A small camera head tilts between two arms on a turntable. This is the left arm with its half of the shoulder. Datum: the turntable's top on its axis; x forward, y left, z up.

- Turntable: 36.5 mm radius; 2.2 mm tapping screws from below at (−8, 21) and (15, 21).
- The right half meets this one at y = 0.
- Tilt axis: x 14, z 34, along y. The head's side lies at y 15 and it sweeps a radius of 26.2 mm.
- The head's hollow trunnion, 12 mm across, reaches y 18 and turns here.
- A 4 mm peg on the head, 11 mm from the tilt axis, reaches y 17.5. With the head level it stands at 215°, counted from forward through up. It must stop the head 2° to 5° beyond 30° down and 90° up, against 0.025 N m.
- Three 1.2 mm leads run from the turntable's centre into the trunnion, with slack for the tilt.
- Everything stays within 44 mm of the turntable's axis.
- 20 a year.

The trunnion cannot enter a closed fork, so this half slides on from the side and is then screwed to the turntable. A hollow arm with a flared foot is simple to print in PA12 powder and costly to mould for 20 a year.

The shell is 2 mm thick. Its inner face at y 15.5 leaves the head 0.5 mm. The trunnion turns in a plain 12.3 mm hole with a small lead-in; nylon is bearing enough for a light head. Round it runs an arc slot 4.6 mm wide, 11 mm from the axis. Its centre line spans 124°, and with the play the peg stops 3.6° past each end of the tilt. The motor presses the peg there with 0.025/0.011 = 2.3 N, so the end where the head looks down can also serve as the zero position.

The arm is open inside from foot to top, so the leads can lie in a loose bow that takes up the tilt. Two bosses with 1.7 mm holes take the tapping screws, and 2 mm ribs tie them to the outer skirt.

CAD program (CadQuery, mm):

```python
"""Yoke left. The origin is on the turntable's axis, 32 mm below its top."""

from math import cos, radians, sin, tan
import cadquery as cq

CORE = {2.2: 1.7, 2.9: 2.3, 3: 2.5, 4: 3.3, 5: 4.2}
TILT_UP = 90
TILT_DOWN = 30
SEAT_Z = 28
SHELL = 2
PRINT_GAP = 0.3
TABLE_R, TABLE_T = 36.5, 4
YOKE_ROWS = ((32, -36, 36, 35.5), (36, -31, 35.5, 32.5), (43, -24, 38, 29.5), (53, -17, 42, 27.5), (66, -11, 44, 26.5), (82, -7, 44, 25))  # Z, back, front, half width
YOKE_FLOOR, ARM_R, ARM_FRONT_LEAN, ARM_BACK_LEAN, YOKE_FRONT_R, YOKE_BACK_R, YOKE_DISH_R = 35.5, 14, 9, 30, 7, 12, 9
YOKE_SCREWS = ((-8, 21), (15, 21))
TILT_X, TILT_Z = 14, 66
HEAD_W = 30
FOCUS_X = 25
TRUNNION_D = 12
PEG_D = 4
PEG_R = 11
PEG_ANGLE = 215
OVERTRAVEL = 2
YOKE_Z = SEAT_Z + TABLE_T


def polar(r, angle, centre=(0, 0)):
    return centre[0] + r * cos(radians(angle)), centre[1] + r * sin(radians(angle))


def yoke_body(inset):
    """The flared shoulder with its two arms; with an inset, the room inside it."""
    centre, floor, reach = (TILT_X, TILT_Z), YOKE_FLOOR - inset, TABLE_R + 15
    front, back = polar(ARM_R - inset, -ARM_FRONT_LEAN, centre), polar(ARM_R - inset, 180 - ARM_BACK_LEAN, centre)
    front_foot, back_foot = [(x - (z - floor) * tan(radians(lean)), floor) for (x, z), lean in ((front, ARM_FRONT_LEAN), (back, ARM_BACK_LEAN))]
    rows = [
        cq.Wire.makeEllipse(
            (x1 - x0) / 2 - 1.3 * inset,
            half - 1.1 * inset,
            cq.Vector((x0 + x1) / 2, 0, z),
            cq.Vector(0, 0, 1),
            cq.Vector(1, 0, 0),
        )
        for z, x0, x1, half in YOKE_ROWS
    ]
    body = cq.Workplane(obj=cq.Solid.makeLoft(rows))
    side = (
        cq.Workplane("XZ", origin=(0, reach, 0))
        .moveTo(*front)
        .threePointArc(polar(ARM_R - inset, 90, centre), back)
        .lineTo(*back_foot)
        .lineTo(-reach, floor)
        .lineTo(-reach, 0)
        .lineTo(reach, 0)
        .lineTo(reach, floor)
        .lineTo(*front_foot)
        .close()
        .extrude(2 * reach)
    )
    for (x, z), radius in ((front_foot, YOKE_FRONT_R), (back_foot, YOKE_BACK_R)):
        side = side.edges(cq.selectors.NearestToPointSelector((x, 0, z))).fillet(radius + inset)
    head = cq.Workplane("XZ", origin=(TILT_X, 0, TILT_Z)).cylinder(HEAD_W + 1 + 2 * inset, FOCUS_X + 2 + inset)
    dish = (  # the dished floor between the arms
        cq.Workplane("XZ", origin=(TILT_X - 4 - inset, 0, floor))
        .box(2 * reach, 2 * (TILT_Z - floor), HEAD_W + 1 + 2 * inset, centered=(False, False, True))
        .edges("|Y")
        .fillet(YOKE_DISH_R + inset)
    )
    return body.intersect(side).cut(head).cut(dish)


# screw bosses, ribbed to the skirt
bosses = cq.Workplane("XY").pushPoints(YOKE_SCREWS).circle(5.5 / 2).extrude(YOKE_Z + 7)
ribs = (
    cq.Workplane("XY")
    .pushPoints([(x, y + 8) for x, y in YOKE_SCREWS])
    .box(SHELL, 16, YOKE_Z + 6, centered=(True, True, False))
)
room = yoke_body(SHELL).cut(bosses).cut(ribs)

left = cq.Workplane("XY", origin=(0, 0.05, 0)).box(2 * TABLE_R, TABLE_R, 2 * TILT_Z, centered=(True, False, False))
screw_holes = cq.Workplane("XY", origin=(0, 0, YOKE_Z)).pushPoints(YOKE_SCREWS).circle(CORE[2.2] / 2).extrude(5.5)
yoke = yoke_body(0).cut(room).intersect(left).cut(screw_holes)

trunnion_r = (TRUNNION_D + PRINT_GAP) / 2
depth = HEAD_W / 2 + SHELL + 1
trunnion_hole = cq.Workplane("XZ", origin=(TILT_X, 0, TILT_Z)).circle(trunnion_r).extrude(-depth)
trunnion_mouth = cq.Workplane(
    obj=cq.Solid.makeCone(
        trunnion_r + 0.4,
        trunnion_r,
        0.4,
        cq.Vector(TILT_X, (HEAD_W + 1) / 2, TILT_Z),
        cq.Vector(0, 1, 0),
    )
)

# the head's peg runs here; the stepper finds its zero against the end where the head looks down
slot_r = PEG_D / 2 + PRINT_GAP
start = PEG_ANGLE - TILT_DOWN - OVERTRAVEL
end = PEG_ANGLE + TILT_UP + OVERTRAVEL
middle = (start + end) / 2
peg_slot = (
    cq.Workplane("XZ", origin=(TILT_X, 0, TILT_Z))
    .moveTo(*polar(PEG_R + slot_r, start))
    .threePointArc(polar(PEG_R + slot_r, middle), polar(PEG_R + slot_r, end))
    .threePointArc(polar(slot_r, end + 90, polar(PEG_R, end)), polar(PEG_R - slot_r, end))
    .threePointArc(polar(PEG_R - slot_r, middle), polar(PEG_R - slot_r, start))
    .threePointArc(polar(slot_r, start - 90, polar(PEG_R, start)), polar(PEG_R + slot_r, start))
    .close()
    .extrude(-depth)
)

result = yoke.cut(trunnion_hole).cut(trunnion_mouth).cut(peg_slot)
```
